The part takes 200 A from a fixed copper cylinder to an elbow's 12.7 mm probe. On a fault, arc gas must throw it 16 mm outward, once.

Zero is the ledge on which it rests.
- Cylinder: 20 mm bore.
- Stop ring: crushable face at +35, between 18.2 and 19.2 mm diameter; bore 18.2 mm up to +49. It hits with up to 17 kN.
- Plastic housing: M18 x 0.75 female thread from +50 to +57.6. Beyond it the room is 17.3 mm across, narrowing to 16.7 at +85, where a liner begins.

A probe pulled out normally must not move the part; gas pushing with 1,000 N must. Gas entering at the tip has to reach the ledge and also the space behind the housing. A 7/16 in (11.1 mm) hex key passes right through. Keep the current below 3.6 A/mm². The housing is screwed on by hand, so the part needs something to hold it by.

Both ends must spring and conduct, so one piece of high-conductivity beryllium copper does it all. It is turned from tube, slit crosswise, cross-drilled and tinned.

At the rear, four leaves 17 mm long carry a knurled land, 20.2 mm free in the 20 mm cylinder. They should press with about 1,400 N, which holds 280 N at a friction of 0.2. That lies between the probe's drag, about 56 N, and the gas's 1,000.

In front of the slits, the barrel's solid shoulder at 19 mm meets the stop after 16 mm, so the leaves take none of the blow.

At the tip, four fingers 25.5 mm long close to 12.3 mm. The probe spreads each by 0.2 mm, for an estimated 70 N. Their smallest section, 57.7 mm², carries 3.5 A/mm².

The 13.25 mm bore passes key and gas. The key, 12.8 mm over its corners, springs the fingers open much as the probe does. Two 4 mm ports in the waist let gas out behind the housing and take a tommy bar when the housing is screwed on. For that the part must stand out at least 5 mm, as at rest the stop ring covers them; the gas still gets by, through the 0.5 mm gap between ring and waist.

The model, in build123d:

```python
"""Piston contact. Barrel with a sprung skirt, whose knurled land grips the cylinder and takes its current; threaded shank; spring fingers."""

from math import radians, tan
from build123d import *

PISTON_AT = 82
HOUSING_AT = 132
DRILL_POINT = 140
EDGE, LEAD = 0.3, 1  # lead-ins are EDGE deep and LEAD long
CYLINDER_D, LAND_GRIP, LAND_L = 20, 0.2, 4  # the knurled land is drawn free, larger than the cylinder by its grip
SKIRT_L, SKIRT_BORE = 17, 14.5  # the four leaves press the land out with 1400 N in all: it slides at 280 N with a friction of 0.2
BARREL_D, BARREL_L = 19.5, 19  # its shoulder, ahead of the slits, meets the stop ring
WAIST_D, PISTON_BORE, PISTON_L = 17.2, 13.25, 84
SHANK_D = 18
SHANK_THREAD_L = 8.5
SHANK_Z = HOUSING_AT - PISTON_AT
PORT_D, PORT_Z = 4, 46  # lets the gas behind the housing, and takes a tommy bar
FINGER_Z = SHANK_Z + SHANK_THREAD_L
FINGERS, SLOT_W, FINGER_ROOT_D, FINGER_NECK_D, FINGER_TIP_D = 4, 1, 16.2, 16, 15.8
SHANK_LEAD = (SHANK_D - FINGER_ROOT_D) / 2
PROBE_D, FINGER_SET = 12.7, 0.2  # IEEE 386 200 A probe; the fingers are drawn free, closer than it by their set, and press with 70 N each
GRIP_D, GRIP_L, GRIP_MOUTH_D, GRIP_LEAD = PROBE_D - 2 * FINGER_SET, 4, 13.5, 1.5


def half_section(*corners):
    """A sketch to revolve about Z, through corners (diameter, z) or (diameter, z, fillet radius)."""
    with BuildSketch(Plane.XZ) as section:
        Polygon(*[(d / 2, z) for d, z, *_ in corners], align=None)
        for d, z, radius in (c for c in corners if len(c) == 3):
            fillet(section.vertices().sort_by_distance((d / 2, z))[0], radius)
    return section.sketch


def point_length(d):
    """Length of a drill's point."""
    return d / 2 / tan(radians(DRILL_POINT / 2))


land_d, grip_z = CYLINDER_D + LAND_GRIP, PISTON_L - GRIP_L
with BuildPart() as piston:
    revolve(half_section((SKIRT_BORE, 0), (BARREL_D, 0), (land_d, LEAD), (land_d, LAND_L), (BARREL_D, LAND_L + LEAD),
                         (BARREL_D, BARREL_L), (WAIST_D, BARREL_L), (WAIST_D, SHANK_Z - LEAD), (SHANK_D, SHANK_Z),
                         (SHANK_D, FINGER_Z - SHANK_LEAD), (FINGER_ROOT_D, FINGER_Z), (FINGER_NECK_D, grip_z),
                         (FINGER_TIP_D, PISTON_L, EDGE), (GRIP_MOUTH_D, PISTON_L), (GRIP_D, PISTON_L - GRIP_LEAD), (GRIP_D, grip_z),
                         (PISTON_BORE, grip_z - point_length(PISTON_BORE - GRIP_D)),
                         (PISTON_BORE, SKIRT_L + point_length(SKIRT_BORE - PISTON_BORE)), (SKIRT_BORE, SKIRT_L)), Axis.Z)
    for start, end in ((0, SKIRT_L), (FINGER_Z, PISTON_L)):
        with BuildSketch(Plane.XY.offset(start)):
            with PolarLocations(SHANK_D / 2, FINGERS):
                Rectangle(SHANK_D / 2, SLOT_W)
        extrude(amount=end - start, mode=Mode.SUBTRACT)
    with Locations(Location((0, 0, PORT_Z), (0, 90, 0))):
        Hole(PORT_D / 2)

result = piston.part
```
